Closes the rear of a 25 mm air cylinder that is bored in an aluminium body. All depths are in mm from the body's rear face.
- Bore, from outside in: M27 × 1 with 5.5 of full thread; 26 mm seat to depth 9.5; cone at 30 degrees to the axis, down to the 25 mm bore at depth 10.4.
- Seal: O-ring 22 × 1.5 in the 25 mm bore.
- Piston at its closest: face at depth 18, an M6 nut (10 across flats) to depth 11, and the stud's end at 9.5.
- Air enters through a 6 mm cross drilling centred at depth 16.5.
- 10 bar, so 491 N outward.
- Nothing may stand out of the rear face. One fitter tightens it with hand tools.
- Quantity: 3,000 a year.

I turn and thread the cap from 6061-T6 bar and anodise it. The thread is lightly loaded: over its 4.1 mm of full thread it sees 491 / (π × 26 × 4.1) = 1.5 MPa.

The cap screws down until its cone meets the body's. That sets its depth without a separate shoulder, with the outer face 0.3 mm below the body's. Beyond the cone a 24.9 mm spigot carries the O-ring on a 22.6 mm floor, so the cord is squeezed by a fifth.

It is 13.7 mm long and ends at depth 14, which leaves nearly all of the air drilling open. The piston's nut would run into a solid end, so there is a pocket 14 mm across and 5.5 mm deep. The stud still has 1 mm to its floor. A hexagon would stand out at the rear, so the fitter uses a face spanner in two 4 mm holes, 20 mm apart.

The model, in FreeCAD:

```python
"""Rear cap. Its outer face lies at z = 0; it is screwed down onto the bore's cone."""

import math
import FreeCAD as App
import Part
from FreeCAD import Vector

LEAD_IN = 0.3  # chamfers the cap's ends; its holes have none
DRILL_POINT = 140
CAP_THREAD = (27, 1, 26)
BORE_D = 25
SEAT_D, SEAT_ANGLE = 26, 30  # the bore's rear end opens out over a cone that leads the O-ring in
CAP_SEAT_L = 9.5
SLIP = 0.1  # play of the spigot in the bore
CORD_DEPTH = 1.2
CORD_GROOVE_W = 2
CAP_COLLAR_D = 25.8
CAP_SUNK = 0.3
CAP_L, CAP_THREAD_L, CAP_GROOVE_AT = 13.7, 5, 10.7
CAP_POCKET_D, CAP_POCKET_L = 14, 5.5  # room for the piston's nut
PIN_D, PIN_PITCH, PIN_L = 4, 20, 4  # for a face spanner


def point_length(d):
    return d / 2 / math.tan(math.radians(DRILL_POINT / 2))


def half_section(points):
    """A turned shape's half section, from (diameter, z) corners."""
    corners = [Vector(d / 2, 0, z) for d, z in points]
    return Part.Face(Part.makePolygon(corners + corners[:1]))


def turned(section):
    return section.revolve(Vector(0, 0, 0), Vector(0, 0, 1), 360)


def cone_at(wide, d):
    """How far beyond its wide end a seat's cone has narrowed to d."""
    return (wide - d) / 2 / math.tan(math.radians(SEAT_ANGLE))


def cord_groove(bore, start):
    """The groove for an O-ring that seals in that bore."""
    floor = bore - 2 * CORD_DEPTH
    return half_section([(floor, start), (bore, start), (bore, start + CORD_GROOVE_W), (floor, start + CORD_GROOVE_W)])


def cap_profile():
    seat, spigot, d = CAP_SEAT_L - CAP_SUNK, BORE_D - SLIP, CAP_THREAD[0]
    run_out = (d - CAP_COLLAR_D) / 2
    return [(d - 2 * LEAD_IN, 0), (d, LEAD_IN), (d, CAP_THREAD_L - run_out), (CAP_COLLAR_D, CAP_THREAD_L), (CAP_COLLAR_D, seat + cone_at(SEAT_D, CAP_COLLAR_D)),
            (spigot, seat + cone_at(SEAT_D, spigot)), (spigot, CAP_L - LEAD_IN), (spigot - 2 * LEAD_IN, CAP_L)]


cap = turned(half_section([(0, 0), *cap_profile(), (0, CAP_L)]))
cap = cap.cut(turned(cord_groove(BORE_D, CAP_GROOVE_AT)))
cap = cap.cut(Part.makeCylinder(CAP_POCKET_D / 2, CAP_POCKET_L, Vector(0, 0, CAP_L - CAP_POCKET_L)))
pin_hole = turned(half_section([(0, 0), (PIN_D, 0), (PIN_D, PIN_L), (0, PIN_L + point_length(PIN_D))]))
for x in (-PIN_PITCH / 2, PIN_PITCH / 2):
    cap = cap.cut(pin_hole.translated(Vector(x, 0, 0)))

result = cap
Part.show(result)
```
